- Anchors the screw that draws a motor outward to tension its drive chain.
- Datum: that screw's axis, on the end face of the frame plate; x across the plate's thickness, y up.
- Frame plate: 8 mm thick, its end face from x 4 to x 12, with M4 threads at x 8, y ±8.
- Draw screw: M4 × 20 cap screw, pulling toward the motor.
- Another plate on the same end reaches up to y −15.
- Load: normally just chain tension while adjusting; 705 N if the motor's clamp screws are loose and the drive pulls at its peak.
- Reached with a hex key, indoors, with some chain grease.
- 400 a year.

The draw screw runs beside the frame plate, so the lug overhangs the plate's end by 10 mm. A flat piece of 4 mm S235, 20 × 28 mm, is enough.

With the clamps loose, 705 N acts 4 mm outside the frame plate's edge. That is 2.8 N m across the full 28 mm height, since no hole lies on that line: 38 MPa. The load presses the lug onto the end face, and its two M4 screws only hold against prying.

All three holes are 4.5 mm clearance holes. The draw screw turns freely in its hole while the thread in the motor's mount does the pulling. The fixing screws lie 8 mm above and below, which keeps their heads clear of the key. The lower edge is at y −14, 1 mm above the neighbouring plate. It is laser cut, tumbled and blackened.

The part in CadQuery (millimetres):

```python
"""Tension lug. On the side plate's end; the screw through it draws the motor plate out against the chain.

The brief's datum, the draw screw's axis, lies at x 66, y 96 here; z = 0 is the face that lies on the side plate's end.
"""

import cadquery as cq

CLEAR = {3: 3.4, 4: 4.5, 5: 5.5, 6: 6.6, 8: 9, 10: 11, 12: 13.5}
SIDE_X = 70
SIDE_T = 8
MOTOR_X = SIDE_X - SIDE_T
LUG_X, LUG_Z, LUG_T, LUG_SCREW_Z, DRAW_Z = (60, 80), (82, 110), 4, (88, 104), 96

DRAW_SCREW, LUG_SCREWS = (MOTOR_X + SIDE_T / 2, DRAW_Z), [(SIDE_X + SIDE_T / 2, z) for z in LUG_SCREW_Z]

lug = (
    cq.Workplane("XY")
    .box(LUG_X[1] - LUG_X[0], LUG_Z[1] - LUG_Z[0], LUG_T, centered=False)
    .translate((LUG_X[0], LUG_Z[0], 0))
    .edges("|Z")
    .fillet(2)
    .faces(">Z")
    .workplane(origin=(0, 0, 0))
    .pushPoints([DRAW_SCREW, *LUG_SCREWS])
    .hole(CLEAR[4])
)

result = lug
```
